Three belt pulleys in each robot are keyed to shafts of 17, 19 and 20 mm. Each must be drawn up against its shaft's shoulder and kept there; the heaviest weighs 0.5 kg. One part should serve all three, which makes 1,500 a year.

Taking the pulley's outer face as datum, the shaft's end lies 0.5 to 1.9 mm inside it, with an M6 thread on the axis. The keyways are open at this face and reach up to 12.7 mm from the axis. At the tightest place a casting's floor lies 6 mm beyond the face, in a round recess that leaves 14 mm of radius once the pulley's travel is taken off. The screw and its head have to fit in there too. Dry, indoors.

One disc for three shafts has to suit the largest keyway and the tightest gap. At Ø26 it reaches 0.3 mm past the keyway's 12.7 mm on the middle line, and it stays inside the 14 mm of free radius.

The floor is 6 mm away, so the screw's head must lie flush. The disc is 4.76 mm thick: an M6 countersink of 13.6 mm goes 3.5 mm deep and leaves 1.26 mm of straight hole under it. That leaves 1.2 mm to the floor.

Because every shaft ends short of the face, the disc presses on the pulley and never bottoms on the shaft. It is laser cut from S235 plate, then drilled and countersunk.

CAD program (FreeCAD, mm):

```python
"""End washer."""

import FreeCAD as App
import Part
from FreeCAD import Vector

CLEARANCE = {3: 3.4, 4: 4.5, 5: 5.5, 6: 6.6, 8: 9, 10: 11, 16: 18}
END_WASHER = (26, 4.76)  # clamps a pulley against its shaft's shoulder

outline, thickness = END_WASHER
r = CLEARANCE[6] / 2
sink = 13.6
sink_depth = sink / 2 - r

piece = Part.makeCylinder(outline / 2, thickness)
piece = piece.cut(Part.makeCylinder(r, thickness + 2, Vector(0, 0, -1)))
piece = piece.cut(Part.makeCone(r, sink / 2, sink_depth, Vector(0, 0, thickness - sink_depth)))

result = piece.removeSplitter()
Part.show(result)
```
